- First gear of a pallet lift, on the gearmotor's shaft.
- From the shaft's end: the shaft is 12 in diameter and 33 long to the motor's face, with a key 4 × 4 × 22 from 2 to 24.
- It turns a gear of 52 teeth, module 1.5, 16 wide, whose teeth lie level with the first 16 mm. The axes are 58.5 apart.
- The motor, with this part already on it, goes into its case through a 44 bore. The motor's pilot fills the last 4 mm of that bore.
- Torque 4.5 N m rated; the motor's brake can hold 8. About 410 rpm.
- Starts and reverses many times an hour.
- 600 a year.

With 58.5 between axes and 52 teeth on the other gear, this one has 26. Its tips are 42 across, so it passes the 44 bore together with the motor.

I turn it from C45, hob the teeth and harden them by induction, because the lift reverses often and this gear makes two turns for each of its partner's. The face is 16 wide, like the partner's. At the brake's 8 N m the tooth force is 8 / 0.0195 = 410 N, and bending at the root is about 50 MPa.

Behind the teeth an 11 mm hub, 28 across, lengthens the seat on the shaft to 27 and stays 2 mm clear of the pilot. An M4 set screw in the hub bears on the key and fixes the gear along the shaft. The teeth are cut 0.1 thinner for backlash.

The model, in build123d:

```python
"""Lift pinion."""

import math
from functools import cache
from build123d import *

MODULE = 1.5
LIFT_TEETH = (26, 52)
GEAR_W = 16
SPINDLE_D = 25
SHAFT_D = 15
PINION_JOURNAL = 20
PINION_BEARING = (31.98, 7)
CONVEYOR_TEETH = (18, 41)
KEYS = {12: (4, 4, 1.8), 15: (5, 5, 2.3), 19: (6, 6, 2.8), 25: (8, 7, 3.3)}  # DIN 6885: width, height, depth in the hub
UP = (0, 0, 1)
RIGHT = (1, 0, 0)
SIDES = (1, -1)
CUT, KEEP = Mode.SUBTRACT, Mode.INTERSECT


def at(x, y, z, way=UP):
    """A place whose z axis points that way."""
    return Plane((x, y, z), x_dir=(0, way[0], 0) if abs(way[0]) == 1 else (1, 0, 0), z_dir=way).location


def outline(*corners):
    """A polygon; a third number rounds that corner."""
    with BuildSketch() as sketch:
        Polygon(*[c[:2] for c in corners], align=None)
        for x, y, radius in (c for c in corners if len(c) > 2):
            fillet(sketch.vertices().sort_by_distance((x, y, 0))[0], radius)
    return sketch.sketch


def prism(sketch, plane, start, end, mode=Mode.ADD):
    extrude(plane.offset(start) * sketch, amount=end - start, dir=plane.z_dir, mode=mode)


def block(x, y, z, mode=Mode.ADD):
    with Locations((min(x), min(y), min(z))):
        Box(abs(x[1] - x[0]), abs(y[1] - y[0]), abs(z[1] - z[0]), align=Align.MIN, mode=mode)


def turned(*profile, mode=Mode.ADD):
    """Revolves (radius, z) corners about z."""
    revolve(Plane.XZ * outline(*profile), Axis.Z, mode=mode)


def drilled(places, d, depth):
    with Locations(*places):
        Cylinder(d / 2, depth, align=(Align.CENTER, Align.CENTER, Align.MAX), mode=CUT)


def hub_keyway(bore, end, start=0):
    width, _, depth = KEYS[bore]
    block((0, bore / 2 + depth), (-width / 2, width / 2), (start, end), CUT)


def gear_outline(teeth):
    """Involute teeth of 20 degrees with 0.1 of backlash, the first on +x."""
    pitch = MODULE * teeth / 2
    base, tip, root = pitch * math.cos(math.radians(20)), pitch + MODULE, pitch - 1.25 * MODULE
    involute = lambda r: math.tan(math.acos(base / r)) - math.acos(base / r)
    half = lambda r: (math.pi * MODULE / 2 - 0.1) / (2 * pitch) + involute(pitch) - involute(max(r, base))
    polar = lambda r, a: (r * math.cos(a), r * math.sin(a))
    radii = [root + 0.5, pitch, tip]
    with BuildSketch() as sketch:
        with BuildLine():
            for k in range(teeth):
                a, step = 2 * math.pi * k / teeth, 2 * math.pi / teeth
                foot = half(root) + 0.3 / root
                for s in SIDES:
                    Line(polar(root, a + s * foot), polar(radii[0], a + s * half(radii[0])))
                    ThreePointArc(*[polar(r, a + s * half(r)) for r in radii])
                ThreePointArc(polar(tip, a - half(tip)), polar(tip, a), polar(tip, a + half(tip)))
                ThreePointArc(polar(root, a + foot), polar(root, a + step / 2), polar(root, a + step - foot))
        make_face()
    return sketch.sketch


CONVEYOR_GEAR_L = GEAR_W + 10


def gear_blank(teeth, bore, hub_d, hub_l, _, journal):
    tip, r, end, seat = MODULE * (teeth + 2) / 2, bore / 2, GEAR_W + hub_l, PINION_JOURNAL / 2
    stub = [(seat - 0.5, -journal), (seat, 0.5 - journal), (seat, -1), (seat + 1.5, -1), (seat + 1.5, 0)] if journal else []
    return [(r + 0.5, -journal), *stub, (tip, 0), (tip, GEAR_W), (hub_d / 2, GEAR_W), (hub_d / 2, end), (r + 0.5, end), (r, end - 0.5), (r, 0.5 - journal)]


def spur_gear(teeth, bore, hub_d, hub_l, set_screw, journal):
    """Teeth from z = 0, then a hub with a set screw over the key."""
    with BuildPart() as gear:
        turned(*gear_blank(teeth, bore, hub_d, hub_l, set_screw, journal))
        prism(gear_outline(teeth), Plane.XY, -journal, GEAR_W + hub_l, KEEP)
        hub_keyway(bore, GEAR_W + hub_l, -journal)
        drilled([at(hub_d / 2, 0, GEAR_W + hub_l / 2, RIGHT)], set_screw, hub_d / 2)
    return gear.part


GEARS = {  # teeth, bore, hub diameter, hub length, set screw, journal
    "Lift pinion": (LIFT_TEETH[0], 12, 28, 11, 4, 0), "Lift gear": (LIFT_TEETH[1], SPINDLE_D, 45, 14, 5, 0),
    "Conveyor pinion": (CONVEYOR_TEETH[0], 12, 23, CONVEYOR_GEAR_L - GEAR_W, 3, PINION_BEARING[1] + 1), "Conveyor gear": (CONVEYOR_TEETH[1], SHAFT_D, 30, CONVEYOR_GEAR_L - GEAR_W, 4, 0),
}


@cache
def make_lift_pinion():
    return spur_gear(*GEARS["Lift pinion"])


result = make_lift_pinion()
```
